- Job: carry one front wheel of a 180 kg washing robot, well ahead of its body.
- Datum: drive axle (x), middle plane (y), floor (z).
- Body's floor plate: 10 mm steel, underside at z 87.5, from x 200 to 317 and out to y 188.
- Front cross tube: 35 mm square, centre at z 70, rear face at x 955.
- Wheel axle: 15 mm bar along y at x 935, z 65. It runs through to the other side, and must not turn while the wheels spin on it.
- Axle's set bolt: M6, in a hexagon weld nut DIN 929 on top of the member, whose locating collar is 8 mm across.
- Room: the wheel's hub begins at y 197; a cable socket reaches out to y 158.
- Load: 700 N upward at the wheel, when one wheel carries the whole front on uneven floor.
- Wet floor, disinfectant.
- 60 a year.

The wheel pushes up 618 mm ahead of the floor plate's edge, so the member sees 700 × 0.618 = 433 Nm there. A 35 × 35 × 2 box tube has a section modulus of about 2.6 cm³, which gives 165 N/mm² against S235's 235. It also fits between socket and hub, and matches the cross tube it is welded to.

The tube is sawn 755 mm long, from x 200 to 955, and lies under the floor plate, so its centre is at z 70. The axle's hole is therefore 5 mm below centre, 20 mm from the front end, and drilled 15.25 mm through both walls. Above it an 8 mm hole in the top wall alone passes an M6 set bolt, which bears on the axle and keeps it from turning. The bolt's thread is in the weld nut on top, whose 8 mm collar sits in the hole; the usual 6.6 mm clearance hole for M6 would be 1.4 mm too small for it. Both ends are plain square cuts: the front one is welded to the cross tube, the rear one stays open. Wash water and disinfectant so reach the inside, where paint does not, and the wall is only 2 mm thick. After painting, the tube is therefore sprayed inside with cavity wax, by a lance that goes in at the rear end and reaches the front weld. A bolt stands in the nut meanwhile, to keep wax off its thread.

The part in FreeCAD (millimetres):

```python
"""Rail.

Drawn from its own rear end: z runs forward from the brief's x 200, y up from z 70, and x sideways from the tube's middle at y 179.
"""

import FreeCAD as App
import Part
from FreeCAD import Vector

X, Y = Vector(1, 0, 0), Vector(0, 1, 0)
nut_hole = 8  # takes the locating collar of the M6 weld nut
tube = 35
tube_wall = 2
tube_r = 3
rail_z = 70
rail_x0 = 200
rail_x1 = 955
front_axle_x = 935
front_wheel_d = 130
front_axle_d = 15


def rounded_bar(w, h, length, r):
    bar = Part.makeBox(w, h, length, Vector(-w / 2, -h / 2, 0))
    corners = [e for e in bar.Edges if abs(e.CenterOfMass.z - length / 2) < 1e-3]
    return bar.makeFillet(r, corners)


def box_tube(w, h, length):
    outside = rounded_bar(w, h, length, tube_r)
    inside = rounded_bar(w - 2 * tube_wall, h - 2 * tube_wall, length, tube_r - tube_wall)
    return outside.cut(inside)


rail = box_tube(tube, tube, rail_x1 - rail_x0)  # its rear end stays open, and lets in the cavity wax after painting
rail = rail.cut(Part.makeCylinder((front_axle_d + 0.25) / 2, 2 * tube, Vector(-tube, front_wheel_d / 2 - rail_z, front_axle_x - rail_x0), X))
rail = rail.cut(Part.makeCylinder(nut_hole / 2, tube_wall, Vector(0, tube / 2, front_axle_x - rail_x0), -Y))  # a set bolt keeps the axle from turning

result = rail
Part.show(result)
```
